A rover lifts its 80 kg instrument head in a fork, and this part stiffens one arm of that fork against sagging. The arm is a level 40 × 40 mm steel tube with 3 mm walls, 285 mm long from its knee to the cross tube at the rear. The load acts 131 mm beyond the knee, measured along the arm, and 92 mm to the side of its line, towards the fork's middle: 262 N at rest and three times that over bumps. Below the arm, a leg of the head stands under the tube's middle when the fork is down, so nothing may hang more than 200 mm under the tube. The fork works outdoors. Ten parts are needed a year.

Strength isn't the problem: at 785 N the bare tube sees about 65 MPa of bending near its rear end, and the load's place to the side adds a twist of 72 N m, or about 9 MPa of shear, which the closed tube carries without the plate. Stiffness is cheap to add, though, because the room lies below the arm, where depth counts most.

I use a flat plate on edge under the tube's centre line, 4 mm thick and 140 mm deep. With it, the section's second moment rises from 10 to about 300 cm⁴ where the plate is deepest. It leaves 60 mm of the permitted depth free.

The plate is 230 mm long, shorter than the arm, so it stays clear of the mitred joints at both ends. Towards the knee it tapers to 56 mm and towards the rear to 84 mm, with rounded corners, so the stiffness doesn't start at full depth. It is S355, cut by laser, and is welded to the tube and coated with it.

The part in CadQuery (millimetres):

```python
"""Web under the fork's arm, drawn lying flat: x runs from its knee end to the rear, y = 0 is the edge on the tube's underside, and -y points down."""

import cadquery as cq

WEB_T, WEB_H, WEB_L = 4, 140, 230

web = (
    cq.Workplane("XY")
    .polyline([
        (0, 0),
        (WEB_L, 0),
        (WEB_L, -0.6 * WEB_H),
        (0.7 * WEB_L, -WEB_H),
        (0.2 * WEB_L, -WEB_H),
        (0, -0.4 * WEB_H),
    ])
    .close()
    .extrude(WEB_T)
)

# lower corners: wide at the rear, tighter at the knee end
web = web.edges("|Z").filter(lambda e: e.Center().y < -1 and e.Center().x > WEB_L / 2).fillet(50)
web = web.edges("|Z").filter(lambda e: e.Center().y < -1 and e.Center().x < WEB_L / 2).fillet(30)

result = web
```
